An owl-shaped desk toy needs its pair of feet as one visible part under the body, which also plugs onto a mount. Datum: underside of the soles, on the axis of the mount's peg, z up, y to the back, in mm.

- Body: floor at z 1.7, about 25 across, 1.5 thick, with a 7.1 hole in the middle and 2.1 holes at x ±5.8. Above the floor the belly curves outward. Two shells meet at y 0, the rear one screwed on, and from there the floor rises by 0.7° to the front and to the back.
- A gear case closes the room above at z 5.4.
- Mount: a 3.85 peg with a flat 1.43 behind centre, up to z 2.4, then a 2.6 tip up to z 5.25.
- An O-ring of 2.5 bore and 1.5 cord has to sit round the tip and hold the toy with about 12 N, yet let a hand pull it off.
- The toes show in front, two to a foot.
- Quantity: 50,000 a year.

One ABS moulding, glued under the front shell only so that the rear one still comes off, gives both feet and the socket. The sole is a plate of 15 × 20 mm, 1.65 mm thick, which leaves 0.05 mm for glue under the floor at the seam. Toward the front the floor rises, and at the sole's edge between the feet the gap is 0.19 mm, which the glue has to fill. Four round toes, 3.2 mm thick, run forward from it, and their roots are cut to the belly's curve. The mould parts through the middle of the toes.

A 7 mm boss rises through the body's middle hole up to the gear case. Inside it are the 4 mm socket with its flat, which stops the toy from turning on the peg, a 2.75 mm bore for the tip, and a 4.9 mm seat for the O-ring. That seat squeezes the ring by 0.35 mm on each side of the tip. The seat is open at the top, so the ring, which is 5.5 mm across, can be pressed in from there, and the gear case shuts it in. About 1 mm of wall remains round it.

Two 2 mm pegs enter the side holes and keep the feet straight while the glue sets.

The model, in CadQuery:

```python
"""Feet."""

from math import hypot, radians, sin, sqrt, tan
import cadquery as cq

WALL = 1.5
DRAFT = 0.7  # degrees
LIP_PLAY = 0.05
MOULDED_PLAY = 0.15
FAR = 60  # past every face of a piece
BODY_R, WAIST_Z = 20.5, 19.3
BELLY_DEEP = 22.5  # half axis of the egg below the waist
FLOOR_Z = 1.7
TOE_R = 1.6
TOES = [((5.7, -10.4), (8.3, -17)), ((4.9, -10.6), (1.85, -17))]  # root and tip of the outer and the inner toe
SOLE_WIDE, SOLE_LONG, SOLE_THICK, SOLE_Y, SOLE_R = 15, 20, 1.65, -1.5, 3
SOCKET_D, SOCKET_FLAT, SOCKET_DEEP, SOCKET_BOSS_D = 4, 1.5, 2.6, 7  # socket for the mount's peg, and the boss round it
PEG_TIP_D = 2.6
SOCKET_RING_CORD = 1.5
SOCKET_RING_SQUEEZE = 0.35
SOCKET_RING_Z = 3.5
SOLE_KEY_X, SOLE_KEY_D = 5.8, 2
CASE_Z = (5.4, 16.9)


def stud(start, d, long, taper=DRAFT):
    """A round boss or hole of diameter d at start. It narrows upwards."""
    outline = cq.Workplane("XY", origin=start).circle(d / 2)
    return outline.extrude(long, taper=taper) if taper else outline.extrude(long)


def flatted(d, flat, long):
    """A round peg with a flat on its +y side."""
    half = sqrt((d / 2) ** 2 - flat**2)
    return (
        cq.Workplane("XY")
        .moveTo(-half, flat)
        .threePointArc((0, -d / 2), (half, flat))
        .close()
        .extrude(long)
    )


def toe(root, tip):
    """A round-ended toe, half sunk in the top of the sole."""
    (x0, y0), (x1, y1) = root, tip
    long = hypot(x1 - x0, y1 - y0)
    mid = TOE_R * sin(radians(45))
    return (
        cq.Workplane(cq.Plane((x0, y0, SOLE_THICK), (x1 - x0, y1 - y0, 0), (0, 0, 1)))
        .moveTo(-TOE_R, 0)
        .threePointArc((-mid, -mid), (0, -TOE_R))
        .lineTo(long, -TOE_R)
        .threePointArc((long + mid, -mid), (long + TOE_R, 0))
        .close()
        .revolve(360, (0, 0, 0), (1, 0, 0))
    )


def front_belly(inset):
    """The front half of the body below the waist, inset under its skin; the floor has draft."""
    radius, deep, floor = BODY_R - inset, BELLY_DEEP - inset, FLOOR_Z + inset
    belly = (
        cq.Workplane("XZ")
        .moveTo(0, WAIST_Z - deep)
        .ellipseArc(radius, deep, -90, 0)
        .lineTo(0, WAIST_Z)
        .close()
        .revolve(360, (0, 0, 0), (0, 1, 0))
    )
    above_floor = (
        cq.Workplane("YZ")
        .polyline([(0, floor), (0, FAR), (-FAR, FAR), (-FAR, floor + FAR * tan(radians(DRAFT)))])
        .close()
        .extrude(FAR, both=True)
    )
    return belly.intersect(above_floor)


feet = (
    cq.Workplane("XY", origin=(0, SOLE_Y, 0))
    .rect(SOLE_WIDE, SOLE_LONG)
    .extrude(SOLE_THICK)
    .edges("|Z")
    .fillet(SOLE_R)
)
for side in (-1, 1):
    for (x0, y0), (x1, y1) in TOES:
        feet = feet.union(toe((side * x0, y0), (side * x1, y1)))
feet = feet.cut(front_belly(-LIP_PLAY / 2))
feet = feet.union(stud((0, 0, SOLE_THICK), SOCKET_BOSS_D, CASE_Z[0] - SOLE_THICK))
for side in (-1, 1):
    feet = feet.union(stud((side * SOLE_KEY_X, 0, SOLE_THICK), SOLE_KEY_D, WALL + 0.3))
feet = (
    feet.cut(flatted(SOCKET_D, SOCKET_FLAT, SOCKET_DEEP))
    .cut(stud((0, 0, SOCKET_DEEP), PEG_TIP_D + MOULDED_PLAY, SOCKET_RING_Z - SOCKET_DEEP, 0))
    .cut(stud((0, 0, SOCKET_RING_Z), PEG_TIP_D + 2 * (SOCKET_RING_CORD - SOCKET_RING_SQUEEZE), CASE_Z[0] - SOCKET_RING_Z, 0))
)
feet = (
    feet.faces("<Z")
    .edges(cq.selectors.BoxSelector((-SOCKET_D, -SOCKET_D, -0.1), (SOCKET_D, SOCKET_D, 0.1)))
    .chamfer(0.3)
)

result = feet
```
